- Job: carry liquid round 90° from a taper port to a flared tube. x runs along the tube from the axes' crossing.
- Port: Rc1/4, ISO 7-1, for a male R1/4 end; 13.157 mm at the gauge plane, 6 mm from that end.
- Nut at its stop: M19 × 1.5 thread from x = 19.5 to 31.5, then a 16.5 to 16.3 mm bore.
- Click ring: x = 15 to 18, 22.8 mm outside, 19.6 mm bore with two flats 18.4 mm apart. Opposite notches in the flats: 3.5 mm wide at 8.5 mm radius, 60° flanks, up to 10.25 mm radius, 2.1 mm deep, 10° taper. It snaps on, must not turn, and needs backing at x = 15.
- Tube: 12 × 10, flared to a 0.9 mm wall. A ring's seat, 70° to the axis and 13.1 mm across at x = 39.0, must squeeze the flare 0.85 mm axially.
- Loads: 385 N on the flare, 780 N at the stop; 0.9 MPa proof; 20 N sideways at x = 46.
- Acids, ammonia, 150 °C; 5 l/min. A spanner holds it.
- 30,000 a year.

Hot acids and ammonia call for PFA, injection-moulded in two halves that part in the plane of both legs. Pins core the bores, which taper toward the corner, and a sleeve forms the nose without a parting line.

The nut's 16.3 mm bore less two 0.9 mm flare walls leaves 14.5 mm, so the nose is 14 mm across. Its 10 mm bore leaves a 2 mm wall: 780 N / 75 mm² = 10 MPa at the stop. The tip lies at x = 39.27, with a cone parallel to the ring's seat.

A 25 mm collar backs the click ring. The neck is 18.2 mm across, behind a 19 mm bead that holds the ring's flats by 0.3 mm a side. Two tapered keys stop it turning. They stand 29° from the mould's pull; their 60° flanks lean in by 30°, which still leaves 1° of draft there.

The pipe bore, 6.5 narrowing to 6.0 mm, keeps about 2.5 mm under the thread at the gauge plane. Flats 15 mm apart take the spanner.

The part in CadQuery (millimetres):

```python
"""Body."""

import cadquery as cq
from math import atan, cos, degrees, radians, sin, tan

DRAFT, FINE_DRAFT = 1, 0.6
PLAY = 0.3
ROOT_R = 0.5  # inside corners under load
TUBE_D, TUBE_BORE, FLARE_WALL = 12, 10, 0.9  # the user's tube, and its wall where it is flared
PIPE_D, PIPE_PITCH, PIPE_GAUGE, PIPE_TAPER = 13.157, 1.337, 6, 1 / 16
PIPE_FLANK, PIPE_DEPTH, PIPE_TURNS = 27.5, 0.856, 9
PIPE_TOP, PIPE_L, PIPE_CHAMFER, PIPE_BORE = 26, 13, 1, 6.5
LEG_D = 16.5
FLATS_AF, FLATS_RAMP = 15, 20  # a spanner holds the corner
PAD_W, PAD_DEPTH = 7, 8.7
COLLAR_D, COLLAR_BACK, COLLAR_FACE, COLLAR_ROUND = 25, 11, 15, 2
NECK_D = 18.2
BEAD_FLANK = 30
KEY_CIRCLE, KEY_W, KEY_H, KEY_L = 17, 3.2, 1.6, 1.8  # two keys on the neck stop the ring turning
KEY_FLANK, KEY_TAPER = 60, 10  # they taper to find its notches
THREAD_D = 19
THREAD_CHAMFER = 1
NOSE_D, NOSE_L, NOSE_ROUND = 14, 10, 0.5  # takes the flared tube
NOSE_CONE = 70  # to the axis: blunt, so that the seal's load runs down the nose's wall and doesn't fold its tip
TIP_D, TIP_CHAMFER = 11, 0.3  # the inside chamfer opens the seam to the flow
NUT_L = 27.7
NUT_WALL = 3.5
IMPACT_T = 3.2
IMPACT_BORE = TUBE_D + 0.3
IMPACT_SEAT = 0.4  # width of a seat in each face, parallel to the nose cone
CLICK_T = 3
CLICK_TURN = 29  # of the keys from the body mould's pull
PRELOAD = 0.25  # the nut's travel from touching the flare until teeth on its rim reach the click ring's lugs
RESERVE = 0.6  # from there to the stop: a third of a turn after the click, for a flare that has settled


def lean(length, angle=DRAFT):
    return length * tan(radians(angle))


SHOULDER = PIPE_TOP - PIPE_L
NUT_RIM = COLLAR_FACE + CLICK_T
NUT_FLOOR = NUT_L - NUT_WALL
IMPACT_AT = NUT_RIM + NUT_FLOOR - IMPACT_T
SEAT_GAP = FLARE_WALL / sin(radians(NOSE_CONE)) - PRELOAD - RESERVE  # along the axis, without a tube
NOSE_TIP = IMPACT_AT - SEAT_GAP + lean((IMPACT_BORE - TIP_D) / 2 + IMPACT_SEAT, 90 - NOSE_CONE)
NOSE_ROOT = NOSE_TIP - NOSE_L


def corner_at(x, y):
    return cq.selectors.NearestToPointSelector((x, y, 0))


def pipe_r(depth):
    """Major radius of the pipe thread at a depth under its end."""
    return (PIPE_D + (depth - PIPE_GAUGE) * PIPE_TAPER) / 2


def pipe_groove():
    """The pipe thread's groove: a tapering helix, turn by turn, that runs out through the end."""
    depths = [(turn + 0.5) * PIPE_PITCH for turn in range(PIPE_TURNS)]
    deep, cone = PIPE_DEPTH + PLAY / 2, atan(PIPE_TAPER / 2)
    slant = PIPE_PITCH / cos(cone)
    turns = [
        cq.Wire.makeHelix(slant, slant, pipe_r(depth), center=cq.Vector(0, 0, PIPE_TOP - depth), angle=-degrees(cone))
        for depth in reversed(depths)
    ]
    path = cq.Wire.assembleEdges([edge for turn in turns for edge in turn.Edges()])
    root, start = pipe_r(depths[-1]) - PIPE_DEPTH, PIPE_TOP - depths[-1]
    narrow = PIPE_PITCH / 12
    wide = narrow + lean(deep, PIPE_FLANK)
    return (
        cq.Workplane("XZ")
        .polyline([(root, start - narrow), (root + deep, start - wide), (root + deep, start + wide), (root, start + narrow)])
        .close()
        .sweep(path, isFrenet=True, transition="transformed")
    )


def tube_passage():
    """Bore of the tube leg, with a ball end in the corner."""
    mouth = TUBE_BORE / 2
    corner = mouth - lean(NOSE_TIP, FINE_DRAFT)
    middle = corner * sin(radians(45))
    return (
        cq.Workplane("XY")
        .moveTo(-corner, 0)
        .threePointArc((-middle, middle), (0, corner))
        .lineTo(NOSE_TIP - TIP_CHAMFER, mouth)
        .lineTo(NOSE_TIP, TIP_D / 2)
        .lineTo(NOSE_TIP, 0)
        .close()
        .revolve(360, (0, 0, 0), (1, 0, 0))
    )


def pipe_passage():
    """Bore of the pipe leg."""
    return cq.Workplane("XY", origin=(0, 0, PIPE_TOP)).circle(PIPE_BORE / 2).extrude(-PIPE_TOP, taper=FINE_DRAFT)


leg, collar, neck, thread, nose = LEG_D / 2, COLLAR_D / 2, NECK_D / 2, THREAD_D / 2, NOSE_D / 2

# Pipe leg with its ball corner and taper thread
middle = leg * sin(radians(45))
body = (
    cq.Workplane("XZ")
    .moveTo(0, -leg)
    .threePointArc((middle, -middle), (leg, 0))
    .lineTo(leg, SHOULDER - lean(leg - pipe_r(PIPE_L)))
    .lineTo(pipe_r(PIPE_L), SHOULDER)
    .lineTo(pipe_r(PIPE_CHAMFER), PIPE_TOP - PIPE_CHAMFER)
    .lineTo(pipe_r(0) - PIPE_CHAMFER, PIPE_TOP)
    .lineTo(0, PIPE_TOP)
    .close()
    .revolve(360, (0, 0, 0), (0, 1, 0))
    .edges(cq.selectors.NearestToPointSelector((0, 0, SHOULDER)))
    .fillet(ROOT_R)
)
body = body.cut(pipe_groove().rotate((0, 0, 0), (0, 0, 1), 180))

# Tube leg
body = body.union(cq.Workplane("YZ").circle(leg).extrude(leg))

# Collar, neck, nut thread and nose
section = (
    cq.Sketch()
    .polygon([
        (leg, 0), (NOSE_TIP, 0), (NOSE_TIP, TIP_D / 2), (NOSE_TIP - lean(nose - TIP_D / 2, 90 - NOSE_CONE), nose),
        (NOSE_ROOT, nose + lean(NOSE_L, FINE_DRAFT)), (NOSE_ROOT, thread - THREAD_CHAMFER), (NOSE_ROOT - THREAD_CHAMFER, thread),
        (NUT_RIM + lean(thread - neck, BEAD_FLANK), thread), (NUT_RIM, neck), (COLLAR_FACE, neck),
        (COLLAR_FACE - lean(collar - neck), collar), (COLLAR_BACK + lean(collar - leg), collar), (COLLAR_BACK, leg), (leg, leg),
        (leg, 0),
    ])
    .vertices(corner_at(COLLAR_BACK, collar)).fillet(COLLAR_ROUND).reset()
    .vertices(corner_at(COLLAR_BACK, leg)).fillet(ROOT_R).reset()
    .vertices(corner_at(NOSE_ROOT, nose)).fillet(ROOT_R).reset()
    .vertices(corner_at(NOSE_TIP, nose)).fillet(NOSE_ROUND).reset()
)
body = body.union(cq.Workplane("XY").placeSketch(section).revolve(360, (0, 0, 0), (1, 0, 0)))

# Keys, rooted in the collar
key_root, key_top = KEY_CIRCLE / 2, KEY_CIRCLE / 2 + KEY_H
key_tip = KEY_W / 2 - lean(KEY_H, 90 - KEY_FLANK)
key = (
    cq.Workplane("YZ", origin=(COLLAR_FACE - lean(collar - neck), 0, 0))
    .polyline([(key_root, -KEY_W / 2), (key_top, -key_tip), (key_top, key_tip), (key_root, KEY_W / 2)])
    .close()
    .extrude(KEY_L, taper=KEY_TAPER)
)
for turn in (CLICK_TURN, CLICK_TURN + 180):
    body = body.union(key.rotate((0, 0, 0), (1, 0, 0), turn))

# Spanner flats on both sides of the corner, running out into the legs
flat = (
    cq.Workplane("XZ")
    .workplane(offset=FLATS_AF / 2)
    .rect(FLATS_AF, FLATS_AF)
    .extrude(leg - FLATS_AF / 2 + PLAY, taper=FLATS_RAMP - 90)
)
body = body.cut(flat).cut(flat.mirror("XZ"))

# Pad under the corner, drafted from the parting
pad = (
    cq.Workplane("XZ")
    .center(0, PAD_W / 2 - PAD_DEPTH)
    .rect(PAD_W, PAD_W)
    .extrude(PAD_W / 2, both=True, taper=DRAFT)
)
body = body.union(pad)
body = body.cut(tube_passage()).cut(pipe_passage())

result = body
```
